A telescope of 46 kg stands on three feet, each a stack of two of these identical pieces. Sixty are therefore needed a year. The feet sit under a round plywood board, 18 mm thick and 244 mm in radius, with their centres at 210 mm radius, and must not show beyond its edge. A pivot stud hangs 16 mm below the board's underside and has to stay at least 15 mm off the ground. When the telescope is tipped or set down badly, one foot can briefly carry the full 450 N. The ground is wet grass or gravel.

The stud needs at least 31 mm under the board. One layer of 18 mm plywood would leave it 2 mm off the grass; two make 36 mm and leave 20 mm. So the piece is a plain disc of 18 mm birch plywood, routed from sheet and painted.

At 60 mm across, its edge reaches 240 mm radius, 4 mm inside the board's. Even with 450 N on one foot the pressure is only 450 / 2,827 = 0.16 N/mm².

A single 4.5 mm hole runs through the centre, countersunk to 8 mm on one face. A 4 x 50 mm wood screw passes through both discs and bites 14 mm into the 18 mm board, with its head flush at the ground. The upper disc doesn't need its countersink, but keeping it makes all the discs the same. Glue between the two discs, and between the upper one and the board, stops them turning on the one screw.

CAD program (CadQuery, mm):

```python
"""Foot, drawn upside down: its countersunk face looks down in use."""

import cadquery as cq

MID = 18
CLEAR = {3: 3.4, 3.5: 4, 4: 4.5, 5: 5.5, 6: 6.6}  # clearance holes
WOOD_SINK = 2
FOOT_D = 60


def make_foot():
    screw = 4
    return (
        cq.Workplane("XY")
        .circle(FOOT_D / 2)
        .extrude(MID)
        .faces(">Z")
        .workplane()
        .cskHole(CLEAR[screw], WOOD_SINK * screw, 90)
    )


result = make_foot()
```
